The top plate of a quadcopter carries the battery behind and a softly mounted camera in front. Positions are from the frame centre, x right, y to the tail.

- Six 5 mm posts with M3 threads support it: (±25.5, −73.5), (±25.5, −9), (±25.5, 73.5).
- Battery: up to 190 g, pressing with 7.6 N at full thrust, held by 20 mm straps behind the middle posts.
- Four rubber mounts at (±20, −65.5) and (±20, −25.5) button in. Their necks are 6.7 mm across and 1.3 mm long. Together they carry 3 N.
- An upright plate 1.5 mm thick at y = −73.5 needs locating by its tabs, 11.5 mm wide and 2 mm high, at x = ±12.75.
- Camera and battery plugs pass through.
- Propeller tips sweep to x = ±33.6.
- Yearly need: 5,000, for outdoor use.

The propellers set the width: 60 mm leaves 3.6 mm at each side. The deck is 157 mm long, routed from 1.5 mm carbon fibre and epoxy laminate. The shop lists it under its nearest name, phenolic laminate, but carbon fibre is what must be ordered.

The battery spans 82.5 mm between posts. Taken as one load at mid-span, 7.6 N gives 7.6 × 82.5 / 4 = 157 N mm. The narrowest section keeps about 23 mm of laminate, with a modulus of 23 × 1.5² / 6 = 8.6 mm³, so the stress is about 18 MPa. That leaves room for three chevron windows.

- **Straps:** three slots of 21 × 3.5 mm on each side give a choice of battery position.
- **Mount holes:** 6.5 mm, smaller than the 6.7 mm necks. The sheet is 0.2 mm thicker than the necks are long, so the rubber grips without rattle.
- **Tab slots:** 1.6 mm wide with round reliefs, so the upright plate seats in spite of routed corners.

CAD program (CadQuery, mm):

```python
"""Deck."""

import cadquery as cq

SHEET = 1.5
M3_CLEAR = 3.2
CORNER_R = 4
WINDOW_R = 2
TIGHT_R = 1.25
POST_X, END_POST_Y, MID_POST_Y = 25.5, 73.5, -9
DAMPER_HOLE = 6.5
DAMPER_PITCH = 40
HALF_WIDTH = 30
DECK_END = 78.5
TAIL_SCOOP, TAIL_SCOOP_R = 3, 90
CHEVRON = [(0, 0), (15, 21), (15, 31.5), (0, 20.5)]  # from its tip
CHEVRON_Y, CHEVRON_PITCH, CHEVRONS = -9, 25, 3
STRAP_X, STRAP_Y, STRAP_PITCH, STRAP_SLOT, STRAPS = 23, 7.5, 26.5, (21, 3.5), 3
DECK_END_WINDOW, DECK_SIDE_WINDOW = [(0, 1), (11.5, 18.5)], [(4, 0), (13, 13.5)]
TRAY_SLOT = (27, 8)  # between the dampers
PLUG_WINDOW = [(2.5, -18.5), (20, -18.5), (18.5, 2.5)]  # for the camera's and the battery's plugs
TRAY_Y = -45.5
FIT_PLAY = 0.1
TAB_X = 12.75
SLOT_RELIEF_D, SLOT_RELIEF_SPAN = 2.5, 9.6  # leaves the tab 0.1 of side play
SIDES = (1, -1)
FRONT, REAR = -1, 1


def both_sides(half):
    """A closed outline from its +x half."""
    return [*half, *[(-x, y) for x, y in reversed(half) if x]]


LONG_POSTS = [(side * POST_X, -END_POST_Y) for side in SIDES]
SHORT_POSTS = [(side * POST_X, y) for y in (MID_POST_Y, END_POST_Y) for side in SIDES]  # the middle and rear pairs
DAMPERS = [(side * DAMPER_PITCH / 2, TRAY_Y + end * DAMPER_PITCH / 2) for end in (FRONT, REAR) for side in SIDES]


def prism(points):
    """A sheet-thick prism on a closed outline."""
    return cq.Workplane("XY").polyline(points).close().extrude(SHEET)


def cross_windows(y, end_window, side_window):
    """Four triangles that leave a diagonal cross."""
    apex, (x, reach) = side_window
    end = prism(both_sides(end_window))
    end = end.edges("|Z and <Y").fillet(WINDOW_R).edges("|Z and >Y").fillet(TIGHT_R)
    side = prism([apex, (x, -reach), (x, reach)])
    side = side.edges("|Z and <X").fillet(WINDOW_R).edges("|Z and >X").fillet(TIGHT_R)
    pair = end.union(side)
    return pair.union(pair.rotate((0, 0, 0), (0, 0, 1), 180)).translate((0, y, 0))


deck = (
    cq.Workplane("XY")
    .rect(2 * HALF_WIDTH, 2 * DECK_END)
    .extrude(SHEET)
    .edges("|Z")
    .fillet(CORNER_R)
    .pushPoints([(0, DECK_END - TAIL_SCOOP + TAIL_SCOOP_R)])
    .circle(TAIL_SCOOP_R)
    .cutBlind(SHEET)
)

chevron = prism(both_sides(CHEVRON)).edges("|Z").fillet(WINDOW_R)
for k in range(CHEVRONS):
    deck = deck.cut(chevron.translate((0, CHEVRON_Y + k * CHEVRON_PITCH, 0)))

plug_window = prism(PLUG_WINDOW).edges("|Z").fillet(WINDOW_R)
deck = deck.cut(plug_window).cut(plug_window.mirror("YZ"))
deck = deck.cut(cross_windows(TRAY_Y, DECK_END_WINDOW, DECK_SIDE_WINDOW))

straps = [(side * STRAP_X, STRAP_Y + k * STRAP_PITCH) for side in SIDES for k in range(STRAPS)]
tray_slots = [(side * DAMPER_PITCH / 2, TRAY_Y) for side in SIDES]
# The two slots for the upright plate's tabs, with round reliefs.
tabs = [(side * TAB_X, -END_POST_Y) for side in SIDES]
reliefs = [(x + end * SLOT_RELIEF_SPAN / 2, y) for x, y in tabs for end in SIDES]

result = (
    cq.Workplane("XY")
    .add(deck.val())
    .pushPoints(straps)
    .slot2D(*STRAP_SLOT, 90)
    .cutBlind(SHEET)
    .pushPoints(tray_slots)
    .slot2D(*TRAY_SLOT, 90)
    .cutBlind(SHEET)
    .pushPoints(tabs)
    .rect(SLOT_RELIEF_SPAN, SHEET + FIT_PLAY)
    .cutBlind(SHEET)
    .pushPoints(reliefs)
    .circle(SLOT_RELIEF_D / 2)
    .cutBlind(SHEET)
    .pushPoints(LONG_POSTS + SHORT_POSTS)
    .circle(M3_CLEAR / 2)
    .cutBlind(SHEET)
    .pushPoints(DAMPERS)
    .circle(DAMPER_HOLE / 2)
    .cutBlind(SHEET)
)
```
